- Rear housing of a rack power connector. It covers the splices and anchors the cable; 10,000 a year.
- Datum: front face z = 0, z toward the cable, y up.
- Connector body: M36 × 1.5 outside thread, reaching z = 15.5. A retainer plate, 34.1 mm across, must be pressed forward at z = 18.
- A coupling ring turns against the front face; its flange bore is 36.3 mm and its skirt, 41 mm inside, overlaps the first 4.5 mm.
- Lock screw 3.5 × 6.5 mm, blunt, at 180° and z = 9.5. It enters one of seven grooves, 3.4 mm wide, across the connector body's thread. Its tip may reach 16.7 mm radius but must not press there.
- Inside: three splices, up to 10.2 mm across, at 10.6 mm radius, z = 50 to 91.
- Cable 25 to 28.5 mm, held down by a separate bar with two 2.9 × 19 mm tapping screws. The shell must first slide along the cable.
- Loads: 200 N cable pull; 200 N sideways at the rear end.
- Width below 65 mm.

The shell is a long tube round live splices, so PA6-GF30 V0 suits it. The mould splits along the axis through the ears, one long core forms the bore, and a side slide forms the lock screw's boss. The thread is cut on the lathe.

The passage is 30.8 mm. Two teeth in the saddle narrow it to 29.2 mm, which still clears a 28.5 mm jacket, so the shell slides and turns freely until the bar presses the cable down.

The bar's screws stand 44 mm apart in ears 56.9 mm wide. Pockets from below core the saddle.

The sideways load, at worst on the ears' rear edge, bends the tube most at the thread's inner end: 200 × 115 mm = 23 N·m on 39 mm over 36 mm, about 14 MPa.

The lock screw's head must seat on its boss before the tip presses. With the boss's face at 23.2 mm radius, the tip would just reach the groove's floor at 16.7 mm, with nothing to spare for tolerances. The boss is 0.2 mm taller than that, with its face at 23.4 mm radius: the tip stops at 16.9 mm, clear of the groove's floor and still 1.1 mm inside the thread's crests. That holds for a screw of 6.5 mm, but tapping screws this short may be 0.8 mm over or under, and a long one would still press. They must therefore be gauged, and only those of 6.0 to 6.5 mm used: the shortest stops at 17.4 mm, 0.6 mm inside the crests.

The part in FreeCAD (millimetres):

```python
"""Backshell."""

import FreeCAD as App
import Part
from FreeCAD import Vector
from math import asin, atan2, cos, hypot, radians, sin, tan

DRAFT = 0.6
RIB_DRAFT = 1
SPLIT_DRAFT = 1.5
WALL = 3
PLATE = 2.5
SCREW_PILOT = 2.5
LOCK_D = 3.5
LOCK_L = 6.5
LOCK_PILOT = 2.9
SHELL_LOCK_SEAT = LOCK_L + 0.2  # the head seats while the tip is still clear of the groove's floor
BITE = 0.8
SHELL_THREAD = 36
SHELL_END = 46
BACK_Z, BACK_D, BACK_REAR_D, BACK_L, BACK_BORE = 30.5, 39, 39.6, 118, 32.6  # the backshell's front face keeps the ring captive
SHELL_LOCK_Z, SHELL_LOCK_TIP = 40, 16.7
CLAMP_Z, CLAMP_SPAN, CLAMP_BOSS, CLAMP_W, EARS_W = 124, 44, 9, 8.6, 56.9
EAR_TOP = 2
EAR_T = 4.8
SADDLE_H = 17.5
PILOT_END = 8
PASSAGE_D = 30.8  # with the bar off, the saddle's teeth clear the thickest cable and the shell turns freely
THREAD_PITCH, THREAD_START, THREAD_END = 1.5, 2.5, SHELL_END - BACK_Z


def lean(length, angle=DRAFT):
    return length * tan(radians(angle))


def spin(points):
    """Revolves an outline of (r, z) about z."""
    outline = [Vector(r, 0, z) for r, z in points]
    face = Part.Face(Part.makePolygon(outline + outline[:1]))
    return face.revolve(Vector(0, 0, 0), Vector(0, 0, 1), 360)


def peg(d, root, tip):
    """A drafted boss or core pin from root to tip, d across at its root."""
    axis = Vector(*tip) - Vector(*root)
    return Part.makeCone(d / 2, d / 2 - lean(axis.Length), axis.Length, Vector(*root), axis)


def tapped(mouth, floor):
    """The outline of the threaded bore: lead-in, thread and plain run-out."""
    r = SHELL_THREAD / 2
    crest = r - 0.54 * THREAD_PITCH  # the radius of the plain bore in which the thread is cut
    return [
        (r + 0.35, mouth),
        (r + 0.25, THREAD_START),
        (r, THREAD_START),
        (r, THREAD_END),
        (crest, THREAD_END),
        (crest - lean(abs(floor - THREAD_END)), floor),
    ]


def cable_grip(d):
    """The passage through the saddle, with two teeth that bite the jacket."""
    r = d / 2
    teeth = [p for z in (-1.8, 1.8) for p in [(r, z - 1.2), (r - BITE, z - 0.3), (r - BITE, z + 0.3), (r, z + 1.2)]]
    return spin([(0, BACK_L - CLAMP_Z), (r, BACK_L - CLAMP_Z), *teeth, (r, CLAMP_BOSS), (0, CLAMP_BOSS)])


def rounded_rect(length, width, radius, z):
    """A centred rectangular wire with round corners, at height z."""
    x, y = length / 2 - radius, width / 2 - radius
    corners = [(x, y, 0), (-x, y, 90), (-x, -y, 180), (x, -y, 270)]
    arcs = [Part.makeCircle(radius, Vector(cx, cy, z), Vector(0, 0, 1), a, a + 90) for cx, cy, a in corners]
    edges = []
    for i, arc in enumerate(arcs):
        edges += [Part.makeLine(arcs[i - 1].Vertexes[1].Point, arc.Vertexes[0].Point), arc]
    return Part.Wire(edges)


def clamp_pockets(y, floor, z, width, radius):
    """Two pockets that core the saddle from below, up to an even wall."""
    depth = floor - y
    inset = lean(depth, RIB_DRAFT)
    mouth = rounded_rect(13, width, 1.2, 0)
    end = rounded_rect(13 - 2 * inset, width - 2 * inset, 1.2 - inset, depth)
    pocket = Part.makeLoft([mouth, end], True, True)
    pocket.rotate(Vector(0, 0, 0), Vector(1, 0, 0), -90)
    left = pocket.translated(Vector(-CLAMP_SPAN / 4 - 1, y, z))
    right = pocket.translated(Vector(CLAMP_SPAN / 4 + 1, y, z))
    return left.fuse(right).cut(Part.makeCylinder(radius, 2 * width, Vector(0, 0, z - width)))


bore, seat, ear = BACK_BORE / 2, SHELL_END + PLATE - BACK_Z, (EARS_W - CLAMP_SPAN) / 2
wall_z = BACK_L - PLATE

# barrel
shell = spin([(0, 0), (BACK_D / 2, 0), (BACK_REAR_D / 2, BACK_L - 0.8), (PASSAGE_D / 2, BACK_L), (0, BACK_L)])
rim = [e for e in shell.Edges if all(abs(v.Z - (BACK_L - 0.8)) < 1e-4 for v in e.Vertexes)]
shell = shell.makeFillet(1, rim)

# ears, each with a flank that runs from the barrel tangent to the round end
inner_x, foot_x, foot_z = (PASSAGE_D + 0.2) / 2, (BACK_D - 1) / 2, BACK_L - 13
dx, dz = CLAMP_SPAN / 2 - foot_x, CLAMP_Z - foot_z
flank = atan2(dz, dx) - asin(ear / hypot(dx, dz))
flank_end = Vector(CLAMP_SPAN / 2 + ear * sin(flank), EAR_TOP, CLAMP_Z - ear * cos(flank))
ear_side = Vector(EARS_W / 2, EAR_TOP, CLAMP_Z)
ear_back = Vector(CLAMP_SPAN / 2, EAR_TOP, CLAMP_Z + ear)
straight = Part.makePolygon([
    ear_back,
    Vector(inner_x, EAR_TOP, CLAMP_Z + ear),
    Vector(inner_x, EAR_TOP, foot_z),
    Vector(foot_x, EAR_TOP, foot_z),
    flank_end,
])
round_end = Part.Arc(flank_end, ear_side, ear_back).toShape()
right_ear = Part.Face(Part.Wire(straight.Edges + [round_end])).extrude(Vector(0, -EAR_T, 0))
left_ear = right_ear.mirror(Vector(0, 0, 0), Vector(1, 0, 0))
shell = shell.fuse(right_ear).fuse(left_ear)

# saddle
saddle_front, saddle_back = wall_z + 1, CLAMP_Z + CLAMP_W / 2
inset = lean(SADDLE_H, SPLIT_DRAFT)
saddle = Part.makeWedge(
    -CLAMP_SPAN / 2 + inset, -SADDLE_H, saddle_front + inset, saddle_front, -CLAMP_SPAN / 2,
    CLAMP_SPAN / 2 - inset, 0, saddle_back - inset, saddle_back, CLAMP_SPAN / 2,
)
shell = shell.fuse(saddle)

# screw bosses
for x in (-CLAMP_SPAN / 2, CLAMP_SPAN / 2):
    shell = (
        shell.fuse(peg(CLAMP_BOSS, (x, 0, CLAMP_Z), (x, -SADDLE_H, CLAMP_Z)))
        .cut(peg(4.6, (x, -SADDLE_H, CLAMP_Z), (x, -PILOT_END, CLAMP_Z)))
        .cut(peg(SCREW_PILOT, (x, EAR_TOP, CLAMP_Z), (x, -PILOT_END, CLAMP_Z)))
    )

shell = shell.cut(clamp_pockets(-SADDLE_H, EAR_TOP - WALL, CLAMP_Z - 2, 6.5, PASSAGE_D / 2 + 1.8))
shell = shell.cut(cable_grip(PASSAGE_D).translated(Vector(0, 0, CLAMP_Z)))

# lock screw boss
lock_tip = (-SHELL_LOCK_TIP, 0, SHELL_LOCK_Z - BACK_Z)
lock_seat = (-SHELL_LOCK_TIP - SHELL_LOCK_SEAT, 0, SHELL_LOCK_Z - BACK_Z)
shell = shell.fuse(peg(2 * LOCK_D + 1, lock_tip, lock_seat)).cut(peg(LOCK_PILOT, lock_seat, lock_tip))

# threaded bore and passage
shell = shell.cut(spin([(0, 0), *tapped(0, seat), (bore, seat), (PASSAGE_D / 2, BACK_L), (0, BACK_L)]))

result = shell.removeSplitter()
Part.show(result)
```
